This is the base plate of a six-sided drum that carries six crank drives and their electrics. 40 a year, for indoor use. Sizes are from the drum's axis: out, then along each face.

- Below: six beams 30 wide, centred 23 beside each face's middle, alternating sides; M8 bolts at 81, 125 and 379 out.
- Above: rails with M8 threads at 343 out, ±77 and ±137 along; their outer faces are at 360.
- Cranks swing down outside the drum from 371 out and must meet the beam's upper edge nearest the face's middle.
- Each face: M4 drive screws at 114 and 290 out, −85 along; M4 relay screws at 205 and 271, −142.
- One face: box stands, M4 from below at 205 and 235, ±42.5.
- Next face: M4 at 232 and 292, −28, and at 292, 44; M16 gland at 262, 70. Opposite the box stands: M16 socket at 250, 52.
- Centre: M3 posts at ±32 and ±59, ±42.
- Each drive tilts its face with up to 232 N m. Keep it light.

The plate ties beams and rails together in one plane, so a single flat sheet does it: 4 mm S235, laser cut. The M8 clearance holes are cut with the outline; the small threads and the two M16 threads are made afterwards in a jig.

To save mass I open the sheet where nothing is fixed. A central disc of radius 155 takes the controller and the drives' inner screws. A ring from 220 outward takes their outer screws and the relays. Spokes 56 wide join the two along the beams. One spoke is widened to 106, since one of the box stands' screws at 205 would otherwise fall in a window.

The edge stays at 358, inside the rails' faces. Only six tabs reach out, to 394, for the outermost beam bolts. Each is 32 wide and starts 14 from the face's middle, while the beam starts at 8. That leaves 6 mm of the beam's edge bare for the crank to meet.

The part in CadQuery (millimetres):

```python
"""Floor plate."""

from math import cos, pi, radians, sin
import cadquery as cq

FACES = range(6)
COS30 = cos(pi / 6)
CLEAR = {3: 3.4, 4: 4.5, 5: 5.5, 6: 6.6, 8: 9, 12: 13.5}  # clearance holes, by thread
TUBE_ASIDE = 23
INNER_BOLTS = (81, 125)
OUTER_BOLT = 379
DRUM_R = 360
DRUM_CORNER = 68
FLOOR_T, TAB_W, TAB_END, TAB_ASIDE = 4, 32, 394, 30  # the tab leaves the outrigger's corner bare for the crank
FLOOR_DISC, FLOOR_RING, SPOKE_W = 155, (220, 314), 56
RAIL_LEG = 38
RIM_SCREW_R, RIM_SCREWS = 343, (77, 137)
DRIVE_AT = (202, -85)
DRIVE_EAR = 88
RELAY_AT = (238, -142)
RELAY_EAR = 33
BOX_FACE = 4
STAND_Y = 53
STAND_ROW = 10.5
STAND_SCREW_R = (205, 235)
FILTER_FACE = 5
FILTER_R = 262
FILTER_EAR = 30
INLET_AT, EARTH_AT, USB_AT = (262, 70), (292, 44), (250, 52)
USB_FACE = 1
BOARD_POSTS = [(59, 42), (32, 42)]  # in each quarter; a driver reaches them between the motors


def turned(point, angle):
    """A point of the plane, turned about the origin."""
    c, s = cos(radians(angle)), sin(radians(angle))
    return point[0] * c - point[1] * s, point[0] * s + point[1] * c


def hand(k):
    """+1 where the crank points anticlockwise, -1 for its mirror image."""
    return 1 - 2 * (k % 2)


def both(values):
    return [sign * v for sign in (-1, 1) for v in values]


def hexagon(flat, corner):
    """A hexagonal plate with rounded corners and a flat towards +x."""
    return (
        cq.Workplane("XY")
        .polygon(6, 2 * flat / COS30)
        .extrude(FLOOR_T)
        .edges("|Z")
        .fillet(corner)
        .rotate((0, 0, 0), (0, 0, 1), 30)
    )


TUBE_BOLTS = (*INNER_BOLTS, OUTER_BOLT)


def on_outriggers(*places):
    return [turned((r, -hand(k) * TUBE_ASIDE), 60 * k) for k in FACES for r in places]


FLANGE_SCREWS = [(RIM_SCREW_R, y) for y in both(RIM_SCREWS)]
DRIVE_SCREWS = [(DRIVE_AT[0] + x, DRIVE_AT[1]) for x in both([DRIVE_EAR])]
RELAY_SCREWS = [(RELAY_AT[0] + x, RELAY_AT[1]) for x in both([RELAY_EAR])]
FILTER_SCREWS = [(FILTER_R + x, -28) for x in both([FILTER_EAR])]
BOARD_SCREWS = [(x, y) for across, along in BOARD_POSTS for x in both([across]) for y in both([along])]
STAND_SCREWS = [(x, y) for y in both([STAND_Y - STAND_ROW]) for x in STAND_SCREW_R]
FLOOR_TAPS = {3: BOARD_SCREWS,
              4: [turned(p, 60 * k) for k in FACES for p in DRIVE_SCREWS + RELAY_SCREWS]
              + [turned(p, 60 * FILTER_FACE) for p in (*FILTER_SCREWS, EARTH_AT)],
              16: [turned(INLET_AT, 60 * FILTER_FACE), turned(USB_AT, 60 * USB_FACE)]}


def bar(k, x, y, length, width, corner=0):
    """A flat bar centred on (x, y) of face k."""
    body = cq.Workplane("XY").box(length, width, FLOOR_T, centered=(True, True, False))
    if corner:
        body = body.edges("|Z").fillet(corner)
    return body.translate((x, y, 0)).rotate((0, 0, 0), (0, 0, 1), 60 * k)


edge, band = DRUM_R - 2, DRUM_R - RAIL_LEG

windows = cq.Workplane("XY").circle(FLOOR_RING[0]).circle(FLOOR_DISC).extrude(FLOOR_T)
for k in FACES:
    windows = windows.cut(bar(k, FLOOR_RING[0], -hand(k) * TUBE_ASIDE, FLOOR_RING[0], SPOKE_W))
# a wider spoke under the consumer unit's stands
windows = windows.cut(bar(BOX_FACE, FLOOR_RING[0], 0, FLOOR_RING[0], 2 * STAND_Y))
windows = windows.edges("|Z").fillet(10)

corner_windows = hexagon(band, 30).cut(cq.Workplane("XY").circle(FLOOR_RING[1]).extrude(FLOOR_T))
for k in FACES:
    corner_windows = corner_windows.cut(bar(k, band, 0, band / 2, 2 * RIM_SCREWS[0] + 60))

plate = hexagon(edge, DRUM_CORNER - 2)
for k in FACES:
    plate = plate.union(bar(k, edge, -hand(k) * TAB_ASIDE, 2 * (TAB_END - edge), TAB_W, 8))
plate = plate.cut(windows).cut(corner_windows)

plate = (
    plate.faces(">Z")
    .workplane(origin=(0, 0, FLOOR_T))
    .pushPoints([turned(p, 60 * k) for k in FACES for p in FLANGE_SCREWS] + on_outriggers(*TUBE_BOLTS))
    .hole(CLEAR[8])
    .pushPoints([turned(p, 60 * BOX_FACE) for p in STAND_SCREWS])
    .hole(CLEAR[4])
)
for thread, places in FLOOR_TAPS.items():
    plate = plate.pushPoints(places).hole(thread)

result = plate
```
